Before a 32 mm polypropylene fitting is joined to its pipe, its bore is melted on a hot spigot. Design that spigot for a hand-held welder. Heights are from the heater plate's face.

- Heated size: 31.50 mm diameter at 260 °C, at half depth; the fitting stops after 16 mm.
- Molten plastic must slide off and leave no residue.
- Seat: a flat face 37.9 mm wide round a 6.6 mm hole.
- Screw: M6 × 30 socket head, 10 mm across and 6 mm high, on a spring washer 11.8 mm across and 1.6 mm thick. It passes through the 13 mm plate and must enter the cup behind by 9 mm. It pulls 2.1 kN and must not touch the fitting.
- Neighbour: 49 mm away stands a die with a collar 54 mm across and 5.5 mm high. Away from walls, fittings up to 46 mm across must pass over that collar.
- Push: 150 N along the axis.
- Room: 22 mm from the axis to a wall.
- Volume: 50,000 a year.

The size that counts is the hot one, but the lathe cuts a cold, bare part. Over 240 K aluminium grows 0.56 %, and the PTFE coat that releases the plastic adds 0.025 mm a side. I therefore turn 6061-T6 to 31.27 mm at half depth. A taper of 0.15 mm a side, from 31.42 mm at the shoulder to 31.12 mm at the tip, helps the fitting off, and an R1.8 nose guides it on.

The collar is 36 mm across, which uses nearly all of the plate's flat for heat to enter. Its 5.5 mm height matches the neighbour's collar, so that one does not stop a wide fitting short of the shoulder.

The spigot is hollow, with a wall of about 2.5 mm, so there is less metal to heat. Its floor is 8 mm up, with the washer sunk 1.6 mm into it. The screw's head then bears level with the floor, and 30 − 8 − 13 = 9 mm reaches the cup. The head ends 7.5 mm below the rim, clear of the fitting.

The part in OpenSCAD (millimetres):

```openscad
// Spigot 32.

$fn = 96;

EDGE_BREAK = 0.3;  // on machined edges that a hand meets
DIE_HOLE = 6.6;
spigot = 31.5;  // hot diameter
depth = 16;
outside = 36;
DIE_TAPER = 0.15;  // a side, over the weld depth
GROWTH = 23.5e-6 * (260 - 20);  // the dies are turned cold and bare
COAT = 0.025;
COLLAR_T = 5.5;  // alike, so that a wide fitting clears its neighbour's collar
SEAT_D = 12.5;  // for the wide spring washer under the screw's head
SEAT_DEPTH = 1.6;
SPIGOT_WALL = 2.5;
SPIGOT_FLOOR = 8;
DIE_NOSE_R = 1.8;
DIE_R = 1;
DIE_EDGE = 0.5;
ARC_STEPS = 16;  // facets in each fillet

function unit(v) = v / norm(v);

// Points of the fillet of radius r at corner p, between its neighbours a and b
function fillet_points(a, p, b, r) =
    let (
        u = unit(a - p),
        v = unit(b - p),
        half = acos(u * v) / 2,
        centre = p + unit(u + v) * r / sin(half),
        start = p + u * r / tan(half) - centre,
        from = atan2(start.y, start.x),
        turn = sign(u.y * v.x - u.x * v.y) * (180 - 2 * half)
    )
    [for (i = [0 : ARC_STEPS])
        let (t = from + turn * i / ARC_STEPS)
        centre + r * [cos(t), sin(t)]];

// Face from corners [x, y, radius]
module rounded_outline(corners) {
    n = len(corners);
    xy = [for (c = corners) [c.x, c.y]];
    polygon([
        for (i = [0 : n - 1])
            each corners[i].z > 0
                ? fillet_points(xy[(i + n - 1) % n], xy[i], xy[(i + 1) % n], corners[i].z)
                : [xy[i]]
    ]);
}

function cold_radius(hot, coat) =
    round(100 * (hot / 2 / (1 + GROWTH) + coat + DIE_TAPER / 2)) / 100;

r = cold_radius(spigot, -COAT);
rim = outside / 2;
top = COLLAR_T + depth;
seat = SPIGOT_FLOOR - SEAT_DEPTH;

// Corners [radius, z, fillet], from the base round the outside to the floor
section = [
    [DIE_HOLE / 2, 0, 0],
    [rim - DIE_EDGE, 0, 0],
    [rim, DIE_EDGE, 0],
    [rim, COLLAR_T, DIE_R],
    [r, COLLAR_T, DIE_EDGE],
    [r - DIE_TAPER, top, DIE_NOSE_R],
    [r - SPIGOT_WALL, top, EDGE_BREAK],
    [r - SPIGOT_WALL, SPIGOT_FLOOR, DIE_NOSE_R],
    [SEAT_D / 2, SPIGOT_FLOOR, 0],
    [SEAT_D / 2, seat, 0],
    [DIE_HOLE / 2, seat, 0]
];

rotate_extrude()
    rounded_outline(section);
```
